Two identical fingers form a pinch gripper for blocks 20 to 40 mm wide. One is fixed and the other swings about the gripper's axis.

- Each root lies on a flat frame face with M2 nuts on a 16 mm square, centred level with the axis. The frames extend 13 mm from that centre toward the tips.
- The swinging finger's face is 26.5 mm from the axis; the fixed one's is 41.5 mm away on the other side.
- The servo between them extends 16 mm forward of the axis.
- Travel from parallel is 20° open and 26° shut. The jaws must open to 45 mm and be able to close fully.
- Tips should lie 60 to 75 mm forward of the axis.
- The drive gives 0.3 N m steadily and 1.5 N m at stall.

The yearly need is 400, for indoor use.

Straight fingers would stand 68 mm apart and never meet, so each is cranked 19 mm inward. That leaves 30 mm when parallel. With the tips 67 mm forward, the jaws open to 52 mm at 20° and touch at 26°. The crank starts at the frame's edge, 13 mm out, and runs past the servo's front.

The finger is one strip, 38 mm wide and 3.2 mm thick throughout. At stall the tip sees 1.5 N m / 67 mm = 22.4 N, acting 59 mm from the front screws. Across the two 2.4 mm holes that gives 1,320 / (33.2 x 3.2² / 6) = 23 MPa; in steady gripping it is under 5 MPa.

Printed flat, the sloping part would be built in steps, with layers that bending could peel apart. So it is printed on edge in solid ABS: every layer follows the whole cranked profile, and the load runs along it. The tip corners are rounded to 3 mm.

The model, in CadQuery:

```python
"""Finger."""

import math
import cadquery as cq

PITCH = 8  # hole grid of servos and brackets
SQUARE_HOLES = [(x, y) for x in (-PITCH, PITCH) for y in (-PITCH, PITCH)]
FINGER_W, FINGER_T, FINGER_CRANK = 38, 3.2, 19
FINGER_HEEL, FINGER_BENDS, FINGER_TIP = -12.5, (14, 41), 67  # along its outer face
FINGER_TIP_R, FINGER_HEEL_R, PRINTED_M2 = 3, 1.5, 2.4


def make_finger():
    """A cranked strip of one thickness along X; the inside of its root lies on z = 0."""
    mitre = FINGER_T * math.tan(math.atan2(FINGER_CRANK, FINGER_BENDS[1] - FINGER_BENDS[0]) / 2)
    outer = [(FINGER_HEEL, FINGER_T), (FINGER_BENDS[0], FINGER_T), (FINGER_BENDS[1], FINGER_T - FINGER_CRANK), (FINGER_TIP, FINGER_T - FINGER_CRANK)]
    inner = [(FINGER_HEEL, 0), (FINGER_BENDS[0] - mitre, 0), (FINGER_BENDS[1] - mitre, -FINGER_CRANK), (FINGER_TIP, -FINGER_CRANK)]
    finger = (
        cq.Workplane("XZ")
        .polyline([*inner, *reversed(outer)])
        .close()
        .extrude(FINGER_W / 2, both=True)
    )
    finger = finger.faces(">X").edges("|Z").fillet(FINGER_TIP_R)
    finger = finger.faces("<X").edges("|Z").fillet(FINGER_HEEL_R)
    return (
        finger.copyWorkplane(cq.Workplane("XY", origin=(0, 0, FINGER_T)))
        .pushPoints(SQUARE_HOLES)
        .hole(PRINTED_M2, FINGER_T)
    )


result = make_finger()
```
